- One piece with three jobs in a brick-built toy kart: the upper and lower carriers of the front king pins, and the tie bar between the steering arms.
- Datum: middle of the underside, x along the piece.
- Vertical pins, 4.7 mm thick, turn at x = ±28. They come from above or below, and a snap bead 5.4 mm across catches on the far face, 3.2 mm from the near one.
- Studs (4.85 mm across, 1.7 high) enter from below at x = ±4 and ±12. Other pieces plug on top at the same places.
- As tie bar, a loose collar must be centred under each pin hole. It has 16 face teeth, 0.7 mm high, from radius 2.9 to 3.8.
- A wheel hub swings round each king pin, 31 degrees each way, with its face 4.4 mm from the pin's axis.
- Loads: 3 N upward at each king pin; 15 N lengthwise as tie bar.
- 600,000 a year.

The swinging hubs decide the ends. A square end 7.8 mm wide would reach 5.4 mm towards a hub at full lock, where only 4.4 is free. I round the ends to 3.9 mm about the pins, which makes the beam 63.8 mm long.

The beads fix the height at 3.2 mm. Each eye is a plain 4.8 mm hole, so the pin has 0.1 mm of play, and it stays solid to full height. Between the eyes the beam is a hollow strip with 1.5 mm walls, a 1.1 mm top and a row of posts that grip studs from below. Six hollow studs stand on top.

Under each eye I cut 16 radial notches, 0.7 mm deep with sloping flanks. They run from radius 2.8 to 4.4, past both ends of the collar's teeth, so the teeth find their seat.

ABS is stiff enough for these loads and holds the stud fit. It is injection moulded with a straight pull: the core that hollows the strip also forms the notches, and no slide is needed.

The part in FreeCAD (millimetres):

```python
"""Beam."""

from math import radians, tan

import FreeCAD as App
import Part
from FreeCAD import Vector

PITCH, GAP = 8, 0.2
UNIT = PITCH - GAP
PLATE = 3.2
STUD, STUD_H = 4.85, 1.7
BAR = 3.2  # the system's round bar, and the mouth of a hollow stud
BAR_ROOT = 3.05  # that bore tapers like the tip of a post, for walls that fill
SOCKET = 4.8  # room for a stud between walls and posts, 0.05 tight
POST, WALL = PITCH - SOCKET, (UNIT - SOCKET) / 2
TOP = 1.1
HOLE = 4.8
PLAY, LEAD_IN = 0.1, 0.2
DRAFT = 0.5
LEAN = tan(radians(DRAFT))
CROWN_TEETH, CROWN_H, CROWN_R, NOTCH = 16, 0.7, 2.8, 0.95  # face teeth, which begin at CROWN_R
KING_Y = 28

ORIGIN, X, Z = Vector(0, 0, 0), Vector(1, 0, 0), Vector(0, 0, 1)


def size(studs):
    return studs * PITCH - GAP


def block(length, width, height, lean_x, lean_y):
    """A block centred on z, from z = 0 up, whose sides lean in by lean_x and lean_y."""
    x, y = length / 2, width / 2
    wedge = Part.makeWedge(
        -x, 0, -y, -y + lean_y, -x + lean_x, x, height, y, y - lean_y, x - lean_x
    )
    return wedge.rotated(ORIGIN, X, 90)


def row(body, n, z=0):
    """Copies of a body along x, one pitch apart."""
    return [body.translated(Vector((i - (n - 1) / 2) * PITCH, 0, z)) for i in range(n)]


def stud():
    r, mouth, root = STUD / 2, BAR / 2, BAR_ROOT / 2
    straight = STUD_H - LEAD_IN
    body = Part.makeCylinder(r, straight).fuse(
        Part.makeCone(r, r - LEAD_IN, LEAD_IN, Vector(0, 0, straight))
    )
    return body.cut(Part.makeCone(root, mouth, STUD_H))


def crown():
    """The notches under an eye, which take the collar's face teeth, from z = 0 up."""
    top = NOTCH / 2 - CROWN_H / tan(radians(75))
    outline = Part.makePolygon([
        Vector(CROWN_R, -NOTCH / 2, 0),
        Vector(CROWN_R, NOTCH / 2, 0),
        Vector(CROWN_R, top, CROWN_H),
        Vector(CROWN_R, -top, CROWN_H),
        Vector(CROWN_R, -NOTCH / 2, 0),
    ])
    notch = Part.Face(outline).extrude(Vector(1.6, 0, 0))
    return [notch.rotated(ORIGIN, Z, i * 360 / CROWN_TEETH) for i in range(CROWN_TEETH)]


def underside(nx, depth):
    # The room under a piece: studs are gripped between its walls and its posts
    lean = depth * LEAN
    post = Part.makeCone((POST - PLAY) / 2, POST / 2, 1.1).fuse(
        Part.makeCone(POST / 2, POST / 2 + lean, depth - 1.1, Vector(0, 0, 1.1))
    )
    room = block(size(nx) - 2 * WALL, size(1) - 2 * WALL, depth, lean, lean)
    return room.cut(row(post, nx - 1))


eyes = [(-KING_Y, 0), (KING_Y, 0)]

# A straight middle with a half cone at each end
lean = PLATE * LEAN
middle = block(2 * KING_Y, UNIT, PLATE, 0, lean)
king = Vector(KING_Y, 0, 0)
end = Part.makeCone(UNIT / 2, UNIT / 2 - lean, PLATE, king, Z, 180).rotated(king, Z, -90)
beam = middle.multiFuse([end, end.rotated(ORIGIN, Z, 180)]).removeSplitter()

beam = beam.cut(underside(6, PLATE - TOP))
beam = beam.multiFuse(row(stud(), 6, PLATE))
beam = beam.cut([Part.makeCylinder(HOLE / 2, PLATE, Vector(x, y, 0)) for x, y in eyes])

teeth = crown()
for x, y in eyes:
    beam = beam.cut([notch.translated(Vector(x, y, 0)) for notch in teeth])

result = beam.removeSplitter()
Part.show(result)
```
